- Inner side of the fork in which the next finger link's lever turns; two of the six also hold the joint's angle sensor.
- Origin 60 mm before that hinge, which is at (60, 0). Outer face up, x toward the hinge, mm.
- A 3 mm spacer layer and the outer plate lie on the outer face. M3 screws come through them at (13.5, -4.5) and (34.5, -4.5) and must hold here. Dowels of 3 mm are pressed in at (20.5, -4.5) and (41.5, -4.5).
- The lever sweeps over the outer face from x = 46 on, and must not rub.
- The hinge shaft, 3.485 mm, passes through but has its own bearings.
- Sensor on the inner face: M1.6 screws at (55, 3.5) and (55, -3.5).
- Keep clear of a cylinder mount at x = 15 to 21, from y = -1 up, and of a 3 mm pin that travels along y = 9 from x = 51.
- Need: 6 a year. Dry indoor use.

The screws need a thread and there is no room for nuts, so the cheek is its own nut: 3 mm of 7075-T6 gives six turns of M3. At six a year I mill, tap and ream it from sheet.

A 6 mm wide heel passes in front of the cylinder mount. Behind x = 22 the plate widens to y = 8, which makes it stiff on its way to the hinge. It then necks down to y = 5.5, so that the travelling pin clears it by about 1 mm, and ends in a 5.5 mm radius round the shaft.

From x = 44 on, the outer face is lowered by 0.4 mm, so the lever turns without rubbing while the heel stays clamped solid. The shaft hole is 3.7 mm, 0.1 mm clear all round. If it touched, it would fight the real bearings. The dowel holes are 2.98 mm for a press fit, and they fix the sensor's place relative to the hinge better than screws in clearance holes would.

CAD program (build123d, mm):

```python
"""Long cheek right."""

from build123d import *

CHEEK_T = 3
ROOT_LENGTH = 60
HALF_WIDTH = 13.5
ROOT_LEAN, ROOT_SWING = 45, 90  # degrees: lean of the lever's slot, and the joint's range; neither shapes this part
STOP_GAP = 0.1  # for the stop on the outer plates; it doesn't shape this part
MITRE_X, MITRE_RUN = HALF_WIDTH + STOP_GAP, 7
INSIDE_R = 2
M3 = 3
M16 = 1.6
ROW_Y, HEEL_SCREW_X, DOWEL_STEP = -4.5, 13.5, 7
DOWEL_D = 3
DOWEL_FIT = 0.02
DOWEL_TIGHT_D = DOWEL_D - DOWEL_FIT
ROOT_SCREW_X = 34.5
PEG_X = -5
PEG_Y = 3.5
ROOT_PAD_X = 30
HUB_R = 5.5
FORK_PLAY = 0.4
CHEEK_BACK, CHEEK_NECK_X, CHEEK_BORE = 8, -9, 3.7
CHEEK_NOTCH_X = 22
BOSS_R = 3
TOE_SEAT = 2.5
INNER_EDGE_Y = ROW_Y - BOSS_R


def corners(sketch, *points):
    """The sketch's vertices nearest to the points."""
    return [sketch.vertices().sort_by_distance((*point, 0))[0] for point in points]


HEEL_SCREW = (HEEL_SCREW_X, ROW_Y)
ROOT_NOTCH = ((-MITRE_X, -HALF_WIDTH), (MITRE_RUN - MITRE_X, MITRE_RUN - HALF_WIDTH))
ROOT = dict(name="Root", length=ROOT_LENGTH, lean=ROOT_LEAN, swing=ROOT_SWING, screw_x=ROOT_SCREW_X, pad_x=ROOT_PAD_X, notch=ROOT_NOTCH, bore=10, stroke=19)


def cheek_screws(link):
    return [HEEL_SCREW, (link["screw_x"], ROW_Y)]


def dowel_spots(link):
    return [(x + DOWEL_STEP, y) for x, y in cheek_screws(link)]


def peg_spots(link):
    return [(link["length"] + PEG_X, side * PEG_Y) for side in (1, -1)]


def fork_x(link):
    """Where the spacer layer's seat ends, and the outer face steps down from the next link's lever."""
    return dowel_spots(link)[1][0] + TOE_SEAT


def cheek_outline(link):
    hinge, notch = link["length"], (CHEEK_NOTCH_X, ROW_Y + BOSS_R)
    front = [(hinge + INNER_EDGE_Y, INNER_EDGE_Y), (hinge - HUB_R, -HUB_R)]
    back = [(hinge + CHEEK_NECK_X, HUB_R), (hinge + CHEEK_NECK_X + HUB_R - CHEEK_BACK, CHEEK_BACK), (CHEEK_NOTCH_X, CHEEK_BACK)]
    with BuildSketch() as outline:
        Polygon((HEEL_SCREW_X, INNER_EDGE_Y), *front, (hinge, -HUB_R), (hinge, HUB_R), *back, notch, (HEEL_SCREW_X, notch[1]), align=None)
        with Locations(HEEL_SCREW):
            Circle(BOSS_R)
        with Locations((hinge, 0)):
            Circle(HUB_R)
        fillet(corners(outline, *front, *back, notch), INSIDE_R)
    return outline.sketch


link = ROOT
left = False

with BuildPart() as part:
    extrude(cheek_outline(link), CHEEK_T)
    with Locations((fork_x(link), 0, CHEEK_T)):
        Box(link["length"], 2 * HALF_WIDTH, FORK_PLAY, align=(Align.MIN, Align.CENTER, Align.MAX), mode=Mode.SUBTRACT)
    with Locations((link["length"], 0)):
        Hole(CHEEK_BORE / 2)
    with Locations(*cheek_screws(link)):
        Hole(M3 / 2)
    with Locations(*dowel_spots(link)):
        Hole(DOWEL_TIGHT_D / 2)
    with Locations(*peg_spots(link)):
        Hole(M16 / 2)
    if left:
        mirror(about=Plane.YZ, mode=Mode.REPLACE)

result = part.part
```
